In a spring-applied holding brake, this piece is pushed by springs against a friction ring and pulled back 0.22 mm by an electromagnet. Angles and radii are from the shaft axis.

- Magnet face: 68 mm across, bore 21; inner pole out to 36, outer pole from 52.
- Six springs, 5 across and 22 N each, at radius 30.25, from 45° every 60°.
- Three fixed posts, 5.5 across, at radius 30.25, at 75°, 195° and 315°. They guide the piece and stop it turning.
- Three screws with 5.5 mm heads must pass it at 15°, 135° and 255°, same radius.
- Friction ring: 46 to 54 across. It passes 1.2 N m to this piece.
- A hub 20 across turns inside it.
- Surrounding bore: 71. Temperature: up to 110 °C.
- Quantity: 20,000 a year.

The armature must carry flux, stay flat and resist rubbing. Low-carbon DC01 does the first. It is stamped, stress-relieved and ground on both sides, then nitrocarburised for wear and oxidised black. That hard skin is only some 0.02 mm deep and needs no grinding afterwards; a carburised case would be deeper and magnetically hard, and its quench would warp the plate.

Thickness follows from the flux. All of it crosses the ring at the inner pole's edge: π × 36 × 2.9 = 328 mm², about half the pole's 671 mm². With 0.8 T at the pole, the plate sees 1.6 T, close to saturation, so thinner steel would cost pull.

Six equal notches, 5.7 wide and open to the rim, do both jobs: three ride on the posts with 0.2 mm of play, three let the screw heads pass. Being alike, they fit in any of six positions. Each post takes 1.2 N m / 30.25 mm / 3 = 13 N. The notches end at radius 27.3, just outside the friction ring, and the springs press on the lands between them. A 21 mm bore clears the hub by 0.5.

The model, in FreeCAD:

```python
"""Brake armature."""

import FreeCAD as App
import Part
from FreeCAD import Vector

BRAKE_D = 68
BRAKE_PCD = 60.5
POT_CORE_BORE = 21
ARMATURE_T = 2.9
SPACER_D = 5.5
GUIDE_PLAY = 0.2
FIX_ANGLE = 15
NOTCH_PCD = BRAKE_PCD - GUIDE_PLAY


def notched_ring(bore, count, width, thickness):
    """A plate of the brake, with notches that are open to its rim."""
    origin, axis = Vector(0, 0, 0), Vector(0, 0, 1)
    ring = Part.makeCylinder(BRAKE_D / 2, thickness)
    ring = ring.cut(Part.makeCylinder(bore / 2, thickness))

    # One notch on +x, with a round inner end
    r = width / 2
    x0 = NOTCH_PCD / 2
    x1 = x0 + 2 * width
    a, b = Vector(x0, r, 0), Vector(x0, -r, 0)
    c, d = Vector(x1, -r, 0), Vector(x1, r, 0)
    # The round end touches the notch circle from outside
    shift = Vector(NOTCH_PCD / 2 - x0, 0, 0)
    a, b, c, d = [p + shift for p in (a, b, c, d)]
    end = Part.Arc(a, Vector(a.x - r, 0, 0), b)
    outline = Part.Wire([
        end.toShape(),
        Part.LineSegment(b, c).toShape(),
        Part.LineSegment(c, d).toShape(),
        Part.LineSegment(d, a).toShape(),
    ])
    notch = Part.Face(outline).extrude(Vector(0, 0, thickness))

    ring = ring.cut([notch.rotated(origin, axis, i * 360 / count) for i in range(count)])
    return ring.rotated(origin, axis, FIX_ANGLE)


result = notched_ring(POT_CORE_BORE, 6, SPACER_D + GUIDE_PLAY, ARMATURE_T)
Part.show(result)
```
